- Covers the screws at a robot's wrist seam and keeps out dust and splashes.
- Datum: seam plane, Z 0. The ring sits on a Ø72.4 collar, between a fixed face at Z -4 and the next piece's face at Z +4. The pieces on either side are Ø75 or Ø76.
- At three of the four seams the face at Z +4 turns, at up to 180°/s.
- Eight screw heads, Ø5.6, lie at Z 0, just below the collar's surface.
- A PTFE tape, 2.5 mm wide and 0.8 mm thick, is wound on the collar from Z 1.5 to Z 4. The ring must hold it down and keep it against the turning face.
- It must come off by hand for service, and may stand up to 2 mm proud of the housings.
- 24,000 a year.

The ring has two jobs: gripping the collar and pushing the tape. NBR, compression-moulded in one piece, does both without a fastener.

Its free bore is Ø70.9, so it stretches 2% onto the Ø72.4 collar. That holds it in place, yet it can be rolled off to reach the screws.

Behind the tape the ring is 6.2 mm long and has 5.5 mm of room. This squeeze of 11% presses the tape forward against the turning face.

A rebate 0.8 mm deep at the front lies over the tape and holds it down. The lip above it ends at Z 3 on the free ring, so that PTFE rubs on the turning face and rubber doesn't. The tape holds back only the inner 0.8 mm of the ring's 2.75 mm wall, so the squeeze can push the lip forward by up to 0.7 mm. Even then it ends at Z 3.7, 0.3 mm short of the turning face; a lip that ended at Z 3.7 on the free ring could be pushed to Z 4.4, and would rub. The shorter lip still covers 1.5 mm of the tape.

The free outside is Ø76.4. Stretched and squeezed, it grows to Ø78.5 at most, so the fitted ring stands up to 1.7 mm proud of the Ø75 pieces, within the 2 mm allowed. The mould parts at the ring's back edge, away from the moving side.

The model, in build123d:

```python
"""Wrist flat ring."""

import math
from dataclasses import dataclass
from functools import cache
from build123d import *

WRIST_LENGTH = 99.7
LEAD_IN = 0.4
POST_LOW = 22
POST_MID = 8
BOARD_T = 1.6
GUIDE_T = 1
HUB_H = 5.5
BRAKE_SEAT = 8.3
WASHER_T = 1
STAR_T = 1
CLUTCH_GAP = 6.2
READ_GAP = 2.5
SEAL_W = 4
SEAL_LEDGE = 1
PILOT_STEP = 1
MOTOR_AIR = 1  # under the stator's end turns, and between the shaft's collar and its seal
STEADY_FLANGE = (0.75, 0.8)
HOLDER_ROOM = 3


@dataclass(frozen=True)
class Size:
    """A joint module. Origin: where its axis meets that of its side port; lid at +Z, output at -Z, port along +X."""
    name: str
    r: float  # barrel
    out: float  # to the output seam
    port: float  # to the port seam
    band: float  # width of the flat ring
    blend: tuple  # barrel to port: in the crotch, at the flanks
    rim: float  # lid seam, on the axis
    rim_h: float
    top: float  # lid top, on the axis
    shoulder: float
    post_r: float
    posts: tuple
    post_top: float
    room_r: float  # from here on the inside
    web: tuple
    boss_top: float
    sleeve: float
    screw: tuple  # gear and flange screws: size, length
    gear_r: float
    gear_seat: float
    gear_bolts: tuple  # radius, count
    hat: tuple  # flexspline flange: inner radius, thickness
    race: tuple  # crossed roller bearing: radius, width
    spline: tuple  # circular spline: pitch radius, outer radius, from, to
    out_bolts: tuple  # radius, count, grip
    bearing: tuple  # name, bore, outside, width
    preload: tuple  # the bearings' wave spring: width, thickness, free height
    seal: tuple  # bore, outside
    shaft: tuple  # diameters: bore, cam seat, collar, rotor seat, brake seat
    discs: tuple  # clutch springs: outside, bore, thickness, free height, how many nest in a pack
    clip: tuple  # DIN 471: groove, thickness, width, lug
    tube: tuple  # outside, bore
    steady: tuple  # flanged bearing at the tube's top: name, bore, outside, width
    stator: tuple  # outside, bore, stack from, to, end turns
    plate: tuple  # rear plate: from, to, flat at x, hub radius
    pin_at: tuple  # brake pin: radius, angle
    star: tuple  # spokes, hub radius, a spoke's width at the hub and at the tip, root radius
    lead_at: tuple  # motor leads: radius at the stator, at the plug, angle
    lead_d: float
    power_plug: str
    motor_plug: str
    ring_r: float
    plug_r: float
    guide_r: float
    guide_slots: tuple
    grommet: tuple  # length, holes
    torque: tuple  # rated, peak

    mouth = property(lambda s: -s.out + s.band / 2)
    plate_r = property(lambda s: s.room_r - 0.2)
    board_r = property(lambda s: s.post_r + 3.6)
    hub_z = property(lambda s: s.plate[1] + HUB_H)
    seal_z = property(lambda s: s.web[0] + SEAL_LEDGE)
    seal_top = property(lambda s: s.seal_z + SEAL_W + LEAD_IN)
    collar_z = property(lambda s: s.seal_z + SEAL_W + MOTOR_AIR)
    motor_floor = property(lambda s: s.stator[2] - s.stator[4] - MOTOR_AIR)
    star_z = property(lambda s: s.plate[1] + BRAKE_SEAT + WASHER_T)
    ring_z = property(lambda s: s.star_z + STAR_T + WASHER_T + CLUTCH_GAP)
    board_z = property(lambda s: s.plate[1] + POST_LOW)
    out_ring_z = property(lambda s: s.board_z + BOARD_T + READ_GAP)
    guide_z = property(lambda s: s.board_z + BOARD_T + POST_MID)
    steady_z = property(lambda s: s.guide_z - STEADY_FLANGE[1])
    lid_z = property(lambda s: s.guide_z + GUIDE_T + s.post_top)
    holder_top = property(lambda s: s.guide_z + GUIDE_T + HOLDER_ROOM + s.grommet[0])
    pilot_r = property(lambda s: s.spline[0] + PILOT_STEP)
    pilot_top = property(lambda s: s.spline[2] + 2)
    front_z = property(lambda s: s.pilot_top - s.bearing[3])
    o_ring_z = property(lambda s: s.front_z + s.bearing[3] / 2)
    o_ring_bore = property(lambda s: s.bearing[2] - 0.5)
    cam_flat = property(lambda s: s.bearing[1] / 2 + 0.1)
    race_z = property(lambda s: s.gear_seat - s.hat[1] - s.race[1])
    clamped = property(lambda s: s.name == "Large")
    face = property(lambda s: -s.out + (RECESS if s.clamped else -COLLAR))
    tube_z = property(lambda s: (s.face + 1, s.steady_z + s.steady[3] + 0.3))
    clutch_r = property(lambda s: s.discs[0] / 2 + 0.2)
    spacer_z = property(lambda s: (s.plate[0] + s.bearing[3], s.star_z - WASHER_T))
    step_z = property(lambda s: s.spacer_z[1] - 0.5)
    gear_angles = property(lambda s: [s.posts[0] + a for a in spaced(s.gear_bolts[1])])


SMALL = Size("Small", r=38, out=50, port=WRIST_LENGTH - 50, band=8, blend=(6, 22), rim=25, rim_h=5, top=56.5, shoulder=11,
             post_r=30, posts=(60, 180, 300), post_top=10, room_r=34.4, web=(-21, -17.5), boss_top=-11.5, sleeve=3, screw=(3, 16),
             gear_r=35, gear_seat=-21.5, gear_bolts=(31.5, 6), hat=(28, 2), race=(26, 9), spline=(17.8, 26, -42, -34.5), out_bolts=(22, 8, 4.5),
             bearing=("6803", 17, 26, 5), preload=(2.2, 0.4, 2.2), seal=(20, 26), shaft=(11.2, 18, 22, 19, 14), discs=(23.7, 14.3, 0.4, 0.9, 1), clip=(13.4, 1, 2.1, 3.5),
             tube=(10.5, 8), steady=("F6700ZZ", 10, 15, 4), stator=(50, 30, -13, -5, 3.5), plate=(1, 4.5, 28, 26.8), pin_at=(20, 240), star=(3, 10.5, 5.5, 2, 6),
             lead_at=(21, 24.5, 90), lead_d=1.3, power_plug="Wrist power plug", motor_plug="Wrist motor plug",
             ring_r=13, plug_r=26, guide_r=18.5, guide_slots=(11, 15.5), grommet=(4, 1.5), torque=(14, 28))
RECESS = 0.8
FLAT_RING_T = 1.2
STRIP_T, STRIP_W, WRIST_RING_GRIP, WRIST_RING_SQUEEZE = 0.8, 2.5, 0.75, 0.7
COLLAR = 3.7
COLLAR_R = 36.2


def spaced(count):
    """Angles of a ring of holes that straddles the X axis."""
    return [(k + 0.5) * 360 / count for k in range(count)]


def corners(points):
    """A closed outline of (x, y), (x, y, chamfer) and (x, y, -radius), as (point, centre of the arc that ends there)."""
    out = []
    for k, p in enumerate(points):
        at = Vector(p[:2])
        if len(p) == 2:
            out.append((at, None))
            continue
        a, b = ((Vector(q[:2]) - at).normalized() for q in (points[k - 1], points[(k + 1) % len(points)]))
        half = math.acos(a.dot(b)) / 2
        leg = p[2] if p[2] > 0 else -p[2] / math.tan(half)
        out += [(at + a * leg, None), (at + b * leg, None if p[2] > 0 else at - (a + b).normalized() * p[2] / math.sin(half))]
    return out


def outline(points, plane=Plane.XZ):
    """The face inside such an outline; on XZ it is the half section of a round piece."""
    nodes, edges = corners(points), []
    for (a, _), (b, centre) in zip(nodes[-1:] + nodes, nodes):
        if centre is None:
            edges.append(Edge.make_line(a, b))
        else:
            edges.append(Edge.make_three_point_arc(a, centre + ((a + b) / 2 - centre).normalized() * (a - centre).length, b))
    return plane * Face(Wire(edges))


@cache
def make_wrist_ring():
    """Stretched 2 % onto the collar and squeezed 11 % along it, it seals the screws and presses the PTFE strip against the next housing."""
    # Drawn at its free size, so in place it overlaps the collar, the tape and the fixed face
    half, bore, outside = SMALL.band / 2, COLLAR_R - WRIST_RING_GRIP, COLLAR_R + STRIP_T + FLAT_RING_T
    # The squeeze can push the lip forward by its full amount, and 0.3 of air must remain at the turning face
    back, step, edge = -half - WRIST_RING_SQUEEZE, half - STRIP_W, half - 0.3 - WRIST_RING_SQUEEZE
    with BuildPart() as part:
        revolve(outline([(bore, back), (outside, back), (outside, edge), (bore + STRIP_T, edge), (bore + STRIP_T, step), (bore, step)]), Axis.Z)
    return part.part


result = make_wrist_ring()
```
